The base is the lower half of a case that keeps 50 microscope slides on edge in one row. Datum: centre of the underside, x along the row, y towards the hinge, z up; mm.
- Slides: 75–76.2 long, 25–26 tall, 1–1.2 thick, across x on a 1 mm pad, 200.2×64.5. Leaning neighbours mustn't touch.
- Lid rim: 208×83, corners R2.5, walls 1.5, at z 21, notched 9.9 wide and 1.2 high over the knuckles at x ±74; front hood 32.5 wide to y −44.
- Hinges: 2 mm pins at x ±74, y 42.9, z 19.2. Lid lugs span 28 with 9.9 between; their flat backs, 2.7 behind the axis, stop at 110°.
- Latch slider: x −13.5 to 11.9, z 9.1 to 20.8, 2.6 thick about y −41.3. Spring reacts at x 14.9.
- Its 8.6×3 button, centred x −1.4, z 16.8, travels +2.8; 30 N upward.
- Box below: corner ridges, 190×64 outside, 1.4 high.
- Stands with lid open.
- Ethanol wipes; 60,000 yearly.

Fifty exact slots, a latch pocket and hinges in one shell, 60,000 times a year, point to injection-moulded ABS. It shrinks little and takes the wipes.

Slots are 1.6 mm wide at the foot and 77.3 mm between ends. With ribs 15 mm high, a 1 mm slide leans about 3 degrees, and at 4.05 mm pitch its top stays clear of the next. The ribs are thickest where they guide the glass and thin toward the wall, against sink.

A lip inset 1.7 mm clears the lid's 1.5 mm wall by 0.2 mm. The pocket is 30 x 3 x 12 mm and opens upward, along the mould's pull. Its window is 11.4 mm wide: the button plus its travel.

Each knuckle is 9.5 mm wide, leaving 0.2 mm to either lug, with a 2.2 mm bore so the pin turns freely. A ledge beneath stops the lugs. The feet clear the ridges below by 0.3 mm and reach out to 77 mm to steady the open box.

The part in FreeCAD (millimetres):

```python
"""Base."""

import FreeCAD as App
import Part
from FreeCAD import Vector
import math

LENGTH, WIDTH = 208, 83
BASE_H = 21
CORNER_R = 2.5
EDGE_R = 2
ROOT_R = 0.5
WALL, LID_WALL = 2.7, 1.5
FLOOR = 2
FLOOR_R, ROOM_R = FLOOR / 2, 1.2  # the base's inside corners, along the floor and upright
DRAFT, CORE_DRAFT = 1, 0.5
PLAY = 0.2
LIP_INSET, LIP_H = LID_WALL + PLAY, 1.5
REAR_LIP_L, REAR_LIP_H, REAR_LIP_RAMP = 179, 4.5, 3
LIP_LEAD = 0.5  # leads a slide's ends past the lip
SLOTS, PITCH, SLOT_W = 50, 4.05, 1.6
RIB_TOP, RIB_T, RIB_R, CREST, RIB_LEAD = 17, 1.4, 0.6, 0.9, 1
LAND_FROM, LAND_TO = 2, 3.5  # between these depths from its nose a rib swells to the slot's standard width, to keep slides apart
AISLE = 65.5  # between the two rows of ribs, at the floor
RIDGE_L = 190
RIDGE_W = 64
RIDGE_R = 6
RIDGE_LEG = 13.5
RIDGE_T = 1.8
RIDGE_END_R = 0.8
FOOT_H, FOOT_GAP, STANCE = 1.4, 0.3, 77
HINGE_X, KNUCKLE_W = 74, 9.5
OPEN = 110
SET_BACK, DROP = 1.4, 1.8  # the axis lies behind and below the seam
HINGE_Y, HINGE_Z = WIDTH / 2 + SET_BACK, BASE_H - DROP
HINGE_W, KNUCKLE_R, BORE, HOLLOW_W, HOLLOW_H = 28, 2.5, 2.2, 6.5, 3
HEEL, HEEL_L = KNUCKLE_R + PLAY, 4  # the lugs' flat backs, from the axis
LEDGE_LAND, LEDGE_Z = 1.5, -6  # the ledge that they stop on
SHUT_OFF = 4  # the ends of ledge and recess lean with the step in the mould's parting
REAR_SILL = 1.3
REAR_WINDOW_H = 2
HOOD_W, BULGE, HOOD_WALL = 32.5, 2.5, 1.2
HOOD_R = 1.5
HOUSING_H, HOUSING_R = 14, 2.5
FRONT_Y = -WIDTH / 2 - BULGE
POCKET_W, POCKET_D = 30, BULGE - HOOD_WALL + LIP_INSET
POCKET_H = 12
POCKET_Y = FRONT_Y + HOOD_WALL + POCKET_D / 2
WINDOW_W, WINDOW_H, WINDOW_Z = 11.4, 3.2, -4.2
HINGES = [Vector(-HINGE_X, 0, 0), Vector(HINGE_X, 0, 0)]


def rectangle(length, width, z, y=0):
    """The corners of a level rectangle centred on (0, y, z)."""
    return [
        Vector(-length / 2, y - width / 2, z),
        Vector(length / 2, y - width / 2, z),
        Vector(length / 2, y + width / 2, z),
        Vector(-length / 2, y + width / 2, z),
    ]


def outline(points, radii, inset=0):
    """A closed wire with a radius at each corner; a convex one can be set in from its points."""
    corners = []
    for i, (corner, radius) in enumerate(zip(points, radii)):
        back = (points[i - 1] - corner).normalize()
        ahead = (points[(i + 1) % len(points)] - corner).normalize()
        inward = (back + ahead).normalize()
        half = back.getAngle(ahead) / 2
        corner = corner + inward * (inset / math.sin(half))
        radius = max(radius - inset, 0)
        reach = radius / math.tan(half)
        middle = corner + inward * (radius / math.sin(half) - radius)
        corners.append((corner + back * reach, middle, corner + ahead * reach))
    edges = []
    for i, (start, middle, end) in enumerate(corners):
        edges.append(Part.LineSegment(corners[i - 1][2], start).toShape())
        if radii[i] > 0:
            edges.append(Part.Arc(start, middle, end).toShape())
    return Part.Wire(edges)


def prism(points, radii, direction):
    """A straight solid on an outline."""
    return Part.Face(outline(points, radii)).extrude(direction)


def tapered(points, radii, height, taper):
    """A solid on a level outline that narrows along its height, which may be negative."""
    inset = abs(height) * math.tan(math.radians(taper))
    end = outline(points, radii, inset).translated(Vector(0, 0, height))
    return Part.makeLoft([outline(points, radii), end], True, True)


def edges_at(shape, z):
    """The edges that lie at a height."""
    return [e for e in shape.Edges if all(abs(v.Z - z) < 1e-4 for v in e.Vertexes)]


def corner_ridges(length, width, radius, height, side_t=RIDGE_T):
    """Four L-shaped ridges with round ends, at the corners of a rounded rectangle, standing on z = 0."""
    x, y = length / 2, width / 2
    end_x, end_y = RIDGE_L / 2 - RIDGE_LEG, RIDGE_W / 2 - RIDGE_LEG
    plan = [
        (end_x, y),
        (end_x, y - side_t),
        (x - RIDGE_T, y - side_t),
        (x - RIDGE_T, end_y),
        (x, end_y),
        (x, y),
    ]
    radii = [RIDGE_END_R, RIDGE_END_R, radius - RIDGE_T, RIDGE_END_R, RIDGE_END_R, radius]
    ridges = []
    for side_x, side_y in [(1, 1), (-1, 1), (-1, -1), (1, -1)]:
        points = [Vector(side_x * px, side_y * py, 0) for px, py in plan]
        ridge = prism(points, radii, Vector(0, 0, height))
        ridges.append(ridge.makeFillet(RIDGE_T / 3, edges_at(ridge, height)))
    return Part.makeCompound(ridges)


def slot_rib():
    """One rib of the rear row: thin at its nose and where it runs into the wall, bevelled at its top to lead the slide in."""
    depth, thin, thick = (WIDTH - AISLE) / 2 - LIP_INSET, RIB_T / 2, (PITCH - SLOT_W) / 2
    side = [(thin, 0), (thick, LAND_FROM), (thick, LAND_TO), (thin, depth)]
    plan = side + [(-x, y) for x, y in reversed(side)]
    points = [Vector(x, AISLE / 2 + y, FLOOR) for x, y in plan]
    radii = [RIB_R if y == 0 else 0 for x, y in plan]
    rib = tapered(points, radii, RIB_TOP - FLOOR, CORE_DRAFT)
    for s in (1, -1):
        bevel = [
            Vector(s * CREST / 2, 0, RIB_TOP),
            Vector(s * thick, 0, RIB_TOP - RIB_LEAD),
            Vector(s * thick, 0, RIB_TOP),
        ]
        rib = rib.cut(prism(bevel, [0, 0, 0], Vector(0, WIDTH, 0)))
    # The root is rounded into the floor, below the slide's edge
    plate = Part.makeBox(PITCH, depth + 2 * FLOOR_R, FLOOR / 2, Vector(-PITCH / 2, AISLE / 2 - FLOOR_R, FLOOR / 2))
    rib = rib.fuse(plate).removeSplitter()
    ground = [f for f in rib.Faces if len(f.Wires) == 2][0]
    root = min(ground.Wires, key=lambda w: w.Length)
    rib = rib.makeFillet(ROOT_R, root.Edges)
    return rib.common(Part.makeBox(2 * PITCH, WIDTH, RIB_TOP, Vector(-PITCH, 0, FLOOR)))


def latch_housing():
    """The bulge on the base's front wall."""
    depth = BULGE + LIP_INSET
    housing = tapered(rectangle(HOOD_W, depth, BASE_H, FRONT_Y + depth / 2), [0] * 4, -HOUSING_H, DRAFT)
    sides = [e for e in edges_at(housing, BASE_H - HOUSING_H) if abs(e.CenterOfMass.x) > HOOD_W / 4]
    housing = housing.makeFillet(HOUSING_R, sides)
    front = min(housing.Faces, key=lambda f: f.CenterOfMass.y)
    return housing.makeFillet(HOOD_R, sorted(front.Edges, key=lambda e: e.CenterOfMass.z)[:-1])


def rear_lip():
    """The raised length of the lip, with ramped ends."""
    half, top = REAR_LIP_L / 2, REAR_LIP_H - LIP_H
    thickness, foot_z = WALL - LIP_INSET, BASE_H + LIP_H
    foot = rectangle(REAR_LIP_L, thickness, foot_z, WIDTH / 2 - WALL + thickness / 2)
    lip = tapered(foot, [0] * 4, top, CORE_DRAFT)
    inner = min(edges_at(lip, foot_z + top), key=lambda e: e.CenterOfMass.y)
    lip = lip.makeChamfer(LIP_LEAD, [inner])
    ramps = [
        Vector(-half, 0, foot_z),
        Vector(half, 0, foot_z),
        Vector(half - REAR_LIP_RAMP, 0, foot_z + top),
        Vector(REAR_LIP_RAMP - half, 0, foot_z + top),
    ]
    lip = lip.common(prism(ramps, [0, 0, REAR_LIP_RAMP, REAR_LIP_RAMP], Vector(0, WIDTH, 0)))
    return lip.fuse(prism(foot, [0] * 4, Vector(0, 0, -LIP_H))).removeSplitter()


def when_open(y, z):
    """Where a point of the shut lid lies when it is open, both from the hinge axis."""
    return App.Rotation(Vector(1, 0, 0), -OPEN).multVec(Vector(0, y, z))


def hinge_bay():
    """The room behind the base that a hinge takes, from the ledge's underside to the seam."""
    bottom, half = HINGE_Z + LEDGE_Z, HINGE_W / 2 + PLAY
    half_top = half + (BASE_H - bottom) * math.tan(math.radians(SHUT_OFF))
    points = [
        Vector(-half, 0, bottom),
        Vector(half, 0, bottom),
        Vector(half_top, 0, BASE_H),
        Vector(-half_top, 0, BASE_H),
    ]
    return prism(points, [0] * 4, Vector(0, WIDTH, 0))


def hinge_recess():
    """The recess for the lid's lugs."""
    back, front = Vector(0, HEEL, 0), Vector(0, -HEEL, 0)
    arc = Part.Arc(front, Vector(0, 0, -HEEL), back).toShape()
    sides = Part.makePolygon([back, Vector(0, HEEL, DROP), Vector(0, -HEEL, DROP), front])
    recess = Part.Face(Part.Wire([arc] + sides.Edges)).extrude(Vector(2 * HINGE_W, 0, 0))
    return recess.translated(Vector(-HINGE_W, HINGE_Y, HINGE_Z)).common(hinge_bay())


def base_knuckle():
    """The middle knuckle, flat on top, and the ledge under it that stops the lid's lugs."""
    root, land, tip = -SET_BACK - LIP_INSET - PLAY, when_open(HEEL, HEEL_L - LEDGE_LAND), when_open(HEEL, HEEL_L)
    points = [land, Vector(0, root, -HEEL), Vector(0, root, LEDGE_Z), Vector(0, tip.y, LEDGE_Z), tip]
    ledge = prism(points, [0] * 5, Vector(2 * HINGE_W, 0, 0))
    ledge = ledge.translated(Vector(-HINGE_W, HINGE_Y, HINGE_Z)).common(hinge_bay())

    back, top = Vector(0, KNUCKLE_R, 0), Vector(0, 0, KNUCKLE_R)
    diagonal = KNUCKLE_R * math.sqrt(0.5)
    arc = Part.Arc(back, Vector(0, diagonal, diagonal), top).toShape()
    sides = Part.makePolygon([top, Vector(0, root, KNUCKLE_R), Vector(0, root, tip.z), tip, back])
    knuckle = Part.Face(Part.Wire([arc] + sides.Edges)).extrude(Vector(KNUCKLE_W, 0, 0))
    knuckle = knuckle.translated(Vector(-KNUCKLE_W / 2, HINGE_Y, HINGE_Z))
    knuckle = knuckle.cut(
        Part.makeCylinder(BORE / 2, KNUCKLE_W, Vector(-KNUCKLE_W / 2, HINGE_Y, HINGE_Z), Vector(1, 0, 0))
    )
    knuckle = knuckle.fuse(ledge).removeSplitter()
    # Cored out from below
    hollow = Part.makeBox(
        HOLLOW_W,
        2 * SET_BACK,
        2 * HOLLOW_H,
        Vector(-HOLLOW_W / 2, HINGE_Y - SET_BACK, HINGE_Z + LEDGE_Z - HOLLOW_H),
    )
    return knuckle.cut(hollow)


base = tapered(rectangle(LENGTH, WIDTH, BASE_H), [CORNER_R] * 4, -BASE_H, DRAFT)
base = base.makeFillet(EDGE_R, edges_at(base, 0))
base = base.fuse(latch_housing()).removeSplitter()

# Room for the slides, inside a dust lip that is raised along the hinge side
lip_plan = rectangle(LENGTH - 2 * LIP_INSET, WIDTH - 2 * LIP_INSET, BASE_H)
base = base.fuse(prism(lip_plan, [CORNER_R - LID_WALL + PLAY] * 4, Vector(0, 0, LIP_H)))
room_plan = rectangle(LENGTH - 2 * WALL, WIDTH - 2 * WALL, BASE_H)
base = base.cut(prism(room_plan, [ROOM_R] * 4, Vector(0, 0, LIP_H)))
room = tapered(room_plan, [ROOM_R] * 4, FLOOR - BASE_H, CORE_DRAFT)
room = room.makeFillet(FLOOR_R, edges_at(room, FLOOR))
base = base.cut(room)
rim = max(base.Faces, key=lambda f: f.CenterOfMass.z)
base = base.makeChamfer(LIP_LEAD, min(rim.Wires, key=lambda w: w.Length).Edges)
base = base.fuse(rear_lip()).removeSplitter()
rib = slot_rib()
front_rib = rib.rotated(Vector(0, 0, 0), Vector(0, 0, 1), 180)
ribs = []
for i in range(SLOTS + 1):
    place = Vector((i - SLOTS / 2) * PITCH, 0, 0)
    ribs += [rib.translated(place), front_rib.translated(place)]
base = base.multiFuse(ribs)

# Latch pocket and thumb window
base = base.cut(tapered(rectangle(POCKET_W, POCKET_D, BASE_H, POCKET_Y), [0] * 4, -POCKET_H, CORE_DRAFT))
window_d = POCKET_D + 2 * HOOD_WALL
base = base.cut(
    Part.makeBox(
        WINDOW_W,
        window_d,
        WINDOW_H,
        Vector(-WINDOW_W / 2, FRONT_Y - window_d / 2, BASE_H + WINDOW_Z - WINDOW_H / 2),
    )
)

# Hinges: a recess for the lid's lugs, the knuckle and the window over it
recess, knuckle = hinge_recess(), base_knuckle()
rear_window = Part.makeBox(
    KNUCKLE_W, WALL, REAR_WINDOW_H, Vector(-KNUCKLE_W / 2, WIDTH / 2 - 1.5 * WALL, BASE_H + REAR_SILL)
)
for hinge in HINGES:
    base = base.cut(recess.translated(hinge))
    base = base.fuse(knuckle.translated(hinge))
    base = base.cut(rear_window.translated(hinge))

# Feet that fit round the ridges of the box below, and reach out to steady the open box
out = RIDGE_T + FOOT_GAP
feet = corner_ridges(RIDGE_L + 2 * out, STANCE, RIDGE_R + out, FOOT_H, (STANCE - RIDGE_W) / 2 - FOOT_GAP)
feet = feet.rotated(Vector(0, 0, 0), Vector(1, 0, 0), 180)
base = base.multiFuse(feet.Solids).removeSplitter()

result = base
Part.show(result)
```
